Design the upper half of a battery pack's case, 300 a year. The pack slides into a 58 bore until its nose meets the wall at the end; measure back from that wall. A foam pad on the lid, 11 thick, starts at 305 and should be squeezed by about 30 %.

Inside, all centred on the split:
- Eight cells, 18.4 across and up to 65.3 long, in two rows 32.8 apart, with 0.6 straps at every end. The rows start at 294.1. A foam pad, 8 across and 1.6 thick, lies ahead of each row, to take up the cells' lengths.
- A protection board, 44 x 22 x 6, from 22 to 28.
- A socket, 16 x 8, which must float slightly. Its two collars leave a gap from 9.8 to 12.4.
- Wires up to 3 mm between the rows.

The lower half has a matching flat rim and is joined for good. Gas from a failing cell must escape at the nose. The user draws the pack, about 0.6 kg, by a 1.5 cord. Cell heat leaves through the case.

ABS insulates, can be cemented to the other half, and moulds in one pull from the split. The half is 28.6 in radius, so the pack has 0.4 of play all round. It is 297.3 long, which squeezes the lid's pad to 7.7.

The wall is 2.2, thin for the cells' heat and stiff enough with its ribs. Two ribs per cell pair, hollowed to 18.6, carry the cells and leave the middle open for wires. Filler can be laid between cells and wall. One more rib separates the last cells from the protection board, and backs the rows' pads. These are too thin. From rear wall to rib there is 265.7; four of the longest cells and five straps take 264.2, and the 1.5 left squeezes a 1.6 pad by only 0.1. Cells of 65, the usual length, leave 2.7, and the row is loose. The pads must be 3 thick: the longest cells squeeze them to half, and they still press on cells of 65.

A cross wall, 2.2 thick, fits the 2.6 gap between the socket's collars. Its opening is 0.3 larger than the socket all round, so the socket can find its plug. The case runs on 10 mm past it to meet the end wall, so the pack's push doesn't go through the plug.

Notches at the split, through cross wall and nose, let gas out. Two 2.2 holes in the rear wall, drilled after moulding, take the cord.

The model, in build123d:

```python
"""Battery case, upper half.

x runs toward the nose, and the bore's end wall is at x = 128: what lies d back from that wall is at x = 128 - d.
The pack's axis is y = z = 0; the split is on z = 0, and z points up."""

import math
from build123d import *

BACK_X = 128
TUBE_BORE_R = 29
STUB_X = 100
SPIGOT_L = 3
KEY_FLAT = 25.8
BATTERY_R, BATTERY_X, BATTERY_WALL, BULKHEAD_X = 28.6, (-169.3, BACK_X), 2.2, 118  # its nose stops on the bore's end wall, ahead of the wall that holds its socket
CELL_X, CELL_L, CELL_R, CELL_Y, TAB_T, CELL_SLACK = -166.1, 65.3, 9.2, 16.4, 0.6, 1.1  # the longest 18650; a tab is folded double
CASE_VENT = ((17, 24), 4)
CELL_PITCH = CELL_L + TAB_T
PULL_AT, PULL_D = (11, 15), 1.5  # distance from the middle, and height over the split, of the holes for the cord by which the battery is drawn out; the cord's diameter
X, Y, Z = Vector(1, 0, 0), Vector(0, 1, 0), Vector(0, 0, 1)
SIDE = Plane.XZ  # its normal points to -y
SUBTRACT = Mode.SUBTRACT


def tan(degrees):
    return math.tan(math.radians(degrees))


def rod(at, way, d, length, draft=0):
    """A pin from a point along a direction; with draft it narrows toward its end."""
    plane = Plane(at, z_dir=way)
    return Solid.make_cone(d / 2, d / 2 - length * tan(draft), length, plane) if draft else Solid.make_cylinder(d / 2, length, plane)


def block(xs, ys, zs):
    low = [min(v) for v in (xs, ys, zs)]
    return Solid.make_box(*(abs(b - a) for a, b in (xs, ys, zs)), Plane(low))


def loop(plane, *runs):
    """A closed wire: a run of two points is a line, a longer one a spline, and lines close the gaps."""
    runs = [[plane.from_local_coords(p) for p in (run if isinstance(run, list) else [run])] for run in runs]
    edges = []
    for run, following in zip(runs, runs[1:] + runs[:1]):
        if len(run) > 1:
            edges.append(Edge.make_spline(run) if len(run) > 2 else Edge.make_line(*run))
        if (run[-1] - following[0]).length > 1e-6:
            edges.append(Edge.make_line(run[-1], following[0]))
    return Wire(edges)


def across(*runs, w0=-1, w1=90):
    """An outline in the side view, carried across from y = -w0 to y = -w1."""
    return Solid.extrude(Face(loop(SIDE.offset(w0), *runs)), -Y * (w1 - w0))


XT60 = (16, 8)
CELL_RIBS = [CELL_X + k * CELL_PITCH + dx for k in range(4) for dx in (9, 56)]
END_RIB_X, SOCKET_FLOAT = CELL_X + 4 * CELL_PITCH + CELL_SLACK + 0.6, 0.3
NOSE_FLAT, NOSE_X = KEY_FLAT - (TUBE_BORE_R - BATTERY_R), STUB_X + SPIGOT_L - 2  # a flat on the nose, and where it begins: only the lower half has it, and is built with keyed True


def battery_shell(inset, keyed, xs=BATTERY_X):
    """Half a cylinder whose ends lean in by the draft, that much under the skin."""
    r, (x0, x1) = BATTERY_R - inset, xs
    rims = [Wire([Edge.make_three_point_arc((x, -r, 0), (x + lean, 0, r), (x, r, 0)), Edge.make_line((x, r, 0), (x, -r, 0))]) for x, lean in ((x0 + inset, 0.4), (x1 - inset, -0.4))]
    shell, flat, nose = Solid.make_loft(rims, ruled=True), NOSE_FLAT - inset, BATTERY_X[1]
    ramp = [(nose - 2.4, flat), (nose + 10, flat - 6.2)] if not inset else [(nose + 10, flat)]
    return shell.cut(across((NOSE_X - inset - 5, flat + 5), (NOSE_X - inset, flat), *ramp, (nose + 10, flat + 5), w0=-30, w1=30)) if keyed else shell


def battery_rooms(inset, keyed):
    """The room of the cells, and the skirt round the socket."""
    return [battery_shell(inset, keyed, (BATTERY_X[0], BULKHEAD_X)), battery_shell(inset, keyed, (BULKHEAD_X - BATTERY_WALL, BATTERY_X[1] + 5))]


def case_vents():
    """Notches in the seam: through the wall that holds the socket, and through the skirt."""
    (w0, w1), high = CASE_VENT
    notches = [(BULKHEAD_X - 1, (w0 + w1) / 2, 6, w1 - w0), (BATTERY_X[1], BATTERY_R - 1, 8, 6)]
    return [Solid.extrude_taper(Face.make_rect(long, wide, Plane((x, s * w, 0))), Z * high, 2) for x, w, long, wide in notches for s in (-1, 1)]


def battery_case(keyed):
    """A half, with its seam on z = 0."""
    w, h = XT60[0] / 2 + SOCKET_FLOAT, XT60[1] / 2 + SOCKET_FLOAT
    with BuildPart() as case:
        add(battery_shell(0, keyed))
        add(battery_rooms(BATTERY_WALL, keyed), mode=SUBTRACT)
        for x in CELL_RIBS + [END_RIB_X]:
            rib = Solid.make_loft([Wire.make_rect(t, 60, Plane((x, 0, z))) for z, t in ((0, 1.2), (30, 1.9))], ruled=True).intersect(battery_shell(1, keyed))[0]
            wire_way = block((x - 2, x + 2), (-4, 4), (0, 14))
            seats = [part for s in (-1, 1) for part in (rod((x - 2, s * CELL_Y, 0), X, 2 * CELL_R + 0.2, 4), block((x - 2, x + 2), (s * CELL_Y, s * BATTERY_R), (0, CELL_R + 0.1)))]
            add(rib.cut(*seats, wire_way) if x in CELL_RIBS else rib.cut(wire_way))
        add([block((BULKHEAD_X - 5, BULKHEAD_X + 1), (-w, w), (0, h)), *case_vents()], mode=SUBTRACT)
    return case.part


CORD_HOLES, CORD_HOLE = [(BATTERY_X[0], s * PULL_AT[0], PULL_AT[1]) for s in (-1, 1)], (PULL_D + 0.7, BATTERY_WALL + 1.5)  # diameter, depth

with BuildPart() as case:
    add(battery_case(False))
    add([rod(at, X, *CORD_HOLE) for at in CORD_HOLES], mode=SUBTRACT)

result = case.part
```
